- Closes the inboard side of a wheel's hub motor and carries its inner bearing. It turns with the wheel at 25 rpm.
- Datum: the mouth face of the motor's can; plus is into the motor.
- Can: 120 outside, 106 bore, with four M3 threads on a 113 circle, 8 deep.
- Bearing 17 × 35 × 10, from −10 to 0. Its outer ring must be held both ways.
- Shaft seal 22 × 35 × 7, from −19 to −12.
- Standing parts: a suspension arm's face at −24. On it stands a damper's foot, from radius 27 outward, which reaches to −9.25. The winding begins at +5 outside radius 30, and a wire guide at +7.5 inside it.
- Load at the bearing: about 220 N radial and 110 N axial either way, from a loaded skid turn.
- Abrasive dust outside.
- 8 a year.

Bearing and can must share one axis, or the magnets run off centre round the stator. A turned piece gives that: spigot and bearing seat are cut in one chucking. Aluminium 6061-T6 is light and machines well. It is anodised, with the fits masked.

The flange is 4 mm thick and 120 across. A 105.94 mm spigot enters the can by 2 mm and centres the cover, so the four M3 screws only clamp.

The hub is 46 mm outside and runs from −20 to +5, clear of the arm, of the damper's foot by 4 mm, and of the winding. Between seal and bearing stands a 2 mm web with a 30 mm bore, which stops the bearing's ring one way. A circlip in a 37 × 1.6 groove stops it the other way, and leaves 4.5 mm of wall. The 110 N of side load shears the web at 110/(π × 35 × 2) = 0.5 MPa. The seal seats on the web's other face.

The part in OpenSCAD (millimetres):

```openscad
// Hub cover. The mouth face of the can, the brief's datum, lies at z = 2; +z points into the motor.

$fn = 192;
eps = 0.01;

CLEAR_3 = 3.4;  // clearance hole
LEAD_IN = 0.5;
TIGHT = 0.01;
CAN_D = 120;
CAN_BORE = 106;
CAN_MOUTH = 2;
COVER_T = 4;
COVER_SCREWS = 4;
COVER_SCREW_CIRCLE = 113;
COVER_HUB_D = 46;
COVER_BOSS = 7;
INNER_BEARING = [17, 35, 10];  // 6003: it locates the wheel, and both its rings are held both ways
INNER_BEARING_AT = -8;
groove_d = 37;
groove_w = 1.6;
SEAL = [22, 35, 7];
SEAL_AT = -17;

BEARING_END = INNER_BEARING_AT + INNER_BEARING[2];
COVER_SEAT = (INNER_BEARING[1] - TIGHT) / 2;  // radius, N7
COVER_FACE = CAN_MOUTH - COVER_T;
COVER_SPIGOT = CAN_MOUTH + 2;
COVER_WEB_D = 30;

// Points (radius, z), in order around the section
COVER_INBOARD = [
    [COVER_HUB_D / 2, SEAL_AT - 1],
    [COVER_HUB_D / 2, COVER_FACE],
    [CAN_D / 2, COVER_FACE]
];
COVER_OUTBOARD = [
    [CAN_D / 2, CAN_MOUTH],
    [CAN_BORE / 2 - 0.03, CAN_MOUTH],
    [CAN_BORE / 2 - 0.03, COVER_SPIGOT - LEAD_IN],
    [CAN_BORE / 2 - 0.53, COVER_SPIGOT],
    [COVER_HUB_D / 2, COVER_SPIGOT],
    [COVER_HUB_D / 2, COVER_BOSS - 1],
    [COVER_HUB_D / 2 - 1, COVER_BOSS]
];
COVER_BEARING_SEAT = [
    [INNER_BEARING[1] / 2 + LEAD_IN, COVER_BOSS],
    [COVER_SEAT, COVER_BOSS - LEAD_IN],
    [COVER_SEAT, INNER_BEARING_AT],
    [COVER_WEB_D / 2, INNER_BEARING_AT]
];
COVER_SEAL_SEAT = [
    [COVER_WEB_D / 2, SEAL_AT + SEAL[2]],
    [SEAL[1] / 2, SEAL_AT + SEAL[2]],
    [SEAL[1] / 2, SEAL_AT],
    [SEAL[1] / 2 + LEAD_IN, SEAL_AT - 1]
];

// Places its children evenly around a circle.
module ring(diameter, count, z, start = 0) {
    for (k = [0 : count - 1])
        rotate(start + 360 * k / count)
            translate([diameter / 2, 0, z])
                children();
}

module cover() {
    difference() {
        rotate_extrude()
            polygon(concat(COVER_INBOARD, COVER_OUTBOARD, COVER_BEARING_SEAT, COVER_SEAL_SEAT));

        // Groove of the bearing's clip
        translate([0, 0, BEARING_END])
            cylinder(d = groove_d, h = groove_w);

        // Screw holes
        ring(COVER_SCREW_CIRCLE, COVER_SCREWS, COVER_FACE - eps, 45)
            cylinder(d = CLEAR_3, h = COVER_T + 2);
    }
}

cover();
```
